A robot vacuum must cross 12 mm door sills, but its front wheel is only 16 mm across and can't climb that alone. A runner on each side of it should lift the nose first. y is measured ahead of the robot's centre, z from the floor.

- The wheel's axle is at y 116, z 8. Leave it a step of 5 mm at most.
- Stay at least 3 mm off the floor.
- Seat: the chassis' flat underside at z 11.5, 3 mm thick. A 2.2 mm tapping screw, 9.5 mm long, comes down at y 125.5 with its head on a boss at z 16.2, so its tip ends at z 6.7, and there is a 2.15 mm hole at y 146.
- Room: y 104 to 154, and 4 mm to each side of the screw.
- Ahead of the runner, from y 155, the chassis' underside slopes up at 39 degrees. A 12 mm sill meets this slope first, which lifts the nose by 0.5 mm.
- Load: 8 N sliding, 70 N if someone leans on the robot on a sill.
- 120,000 a year.

It slides on wood, stone and metal edges, so acetal is the choice: slippery, hard-wearing and easy to mould.

The sole lies at z 4. Once it rests on a sill, the wheel has 4 mm left to climb, half its radius. The sole runs from y 113 to 133, so it still carries the nose when the edge reaches the wheel.

The front ramp rises 6.3 mm over 18.4 mm, or 19 degrees. With a friction of 0.2, pushing 8 N up it takes about 5 N. The rear slope can be steeper, 41 degrees, because in forward travel it only lets the nose down again. Run out to nothing, the ramp would end in a feather edge, which would not fill and would break. Cut off where it is 0.6 mm thick, it would end in an upright step below the chassis. A 12 mm sill already touches the underside when it gets there, and a square edge can stop the robot. So the toe is bevelled at 39 degrees from the seat down, over 1.4 mm of length: no steeper than the chassis' own slope, and still twice as blunt as the ramp run out to nothing. On the bevel the push rises to about 10 N, no more than on the chassis' slope with the same friction, and only for 1.2 mm of lift.

The runner is 5 mm wide. Two pockets from above leave a 2 mm sole and 1.4 mm sides, so it doesn't sink. One screw holds it, and a 2 mm peg in the front hole stops it from turning.

CAD program (build123d, mm):

```python
"""Skid. Runner beside the front wheel: it lifts the nose over a sill until the wheel can take what is left of it."""

from math import radians, tan
from build123d import *

WALL = 2
DRAFT = 0.6
PILOT = 2.3
SMALL_PILOT = 1.75
PEG = 2
FLOOR_Z = 11.5
FLOOR_TOP = 14.5
SKID_W = 5
SKID_Z = 4
SKID_Y = (105, 113, 133, 153)
SKID_SCREW = 125.5
SKID_PEG = 146
TOE_ANGLE = 39  # no steeper than the chassis' slope ahead of the runner


def rect(x0, x1, y0, y1, r=0):
    return poly([(x0, y0), (x1, y0), (x1, y1), (x0, y1)], r)


def poly(points, r=0):
    with BuildSketch() as s:
        Polygon(*points, align=None)
        if r:
            fillet(s.vertices(), r)
    return s.sketch


def discs(d, places=((0, 0),)):
    with BuildSketch() as s:
        with Locations(*places):
            Circle(d / 2)
    return s.sketch


def prism(sketch, z0, z1, draft=DRAFT, on=Plane.XY):
    """The sketch extruded from z0 to z1. Its walls lean in toward z1 by the draft, or out if that is negative."""
    solids = []
    for face in sketch.faces():
        solid = Solid.extrude(Pos(0, 0, z0) * face, (0, 0, z1 - z0))
        if draft:
            walls = [f for f in solid.faces() if abs(f.normal_at().Z) < 0.5]
            solid = solid.draft(walls, Plane((0, 0, z0), z_dir=(0, 0, z1 - z0)), draft)
        solids.append(on.location * solid)
    return Part(solids)


def pad(sketch, z0, z1, draft=DRAFT, on=Plane.XY):
    add(prism(sketch, z0, z1, draft, on))


def turned(section):
    """A section in (radius, z), or its corners, revolved about z."""
    with BuildPart() as p:
        revolve(Plane.XZ * (poly(section) if isinstance(section, list) else section), Axis.Z)
    return p.part


def stamp(solid, places, mode=Mode.ADD):
    with Locations(*places):
        add(solid, mode=mode)


def lean(height):
    return abs(height) * tan(radians(DRAFT))


def pilots(places, mouth, bottom, d=PILOT, drafted=True):
    """Blind pilot holes with a lead-in; d holds 4 below the mouth."""
    step, r = 0.4 if bottom > mouth else -0.4, lambda depth: d / 2 + drafted * (lean(4) - lean(depth))
    stamp(turned([(0, mouth), (d / 2 + 0.4, mouth), (r(0.4), mouth + step), (r(bottom - mouth), bottom), (0, bottom)]), places, Mode.SUBTRACT)


heel, back, front, toe = SKID_Y
side = lambda up: prism(poly([(heel, 20), (heel, FLOOR_Z - 0.6 + up), (back, SKID_Z + up), (front, SKID_Z + up), (toe, FLOOR_Z - 0.6 + up), (toe, 20)]), -SKID_W, SKID_W, 0, Plane.YZ)
with BuildPart() as p:
    pad(rect(-SKID_W / 2, SKID_W / 2, heel + 0.1, toe - 0.1), FLOOR_Z, 0)
    add(side(0), mode=Mode.INTERSECT)
    # bevel from the seat down to the ramp: it leaves no upright face for a sill's edge to catch
    tip, fall = toe - 0.2, tan(radians(TOE_ANGLE))
    bevel = poly([(tip - 2, FLOOR_Z - 2 * fall), (tip + 1, FLOOR_Z - 2 * fall), (tip + 1, FLOOR_Z + fall)])
    add(prism(bevel, -SKID_W, SKID_W, 0, Plane.YZ), mode=Mode.SUBTRACT)
    cores = rect(-1.1, 1.1, back - 2, SKID_SCREW - 2.5) + rect(-1.1, 1.1, SKID_SCREW + 2.5, SKID_PEG - 3)
    add(prism(cores, FLOOR_Z, 0) & side(WALL), mode=Mode.SUBTRACT)
    pilots([(0, SKID_SCREW)], FLOOR_Z, SKID_Z + WALL, SMALL_PILOT)
    pad(discs(PEG, [(0, SKID_PEG)]), FLOOR_Z, FLOOR_TOP - 0.5)

result = p.part
```
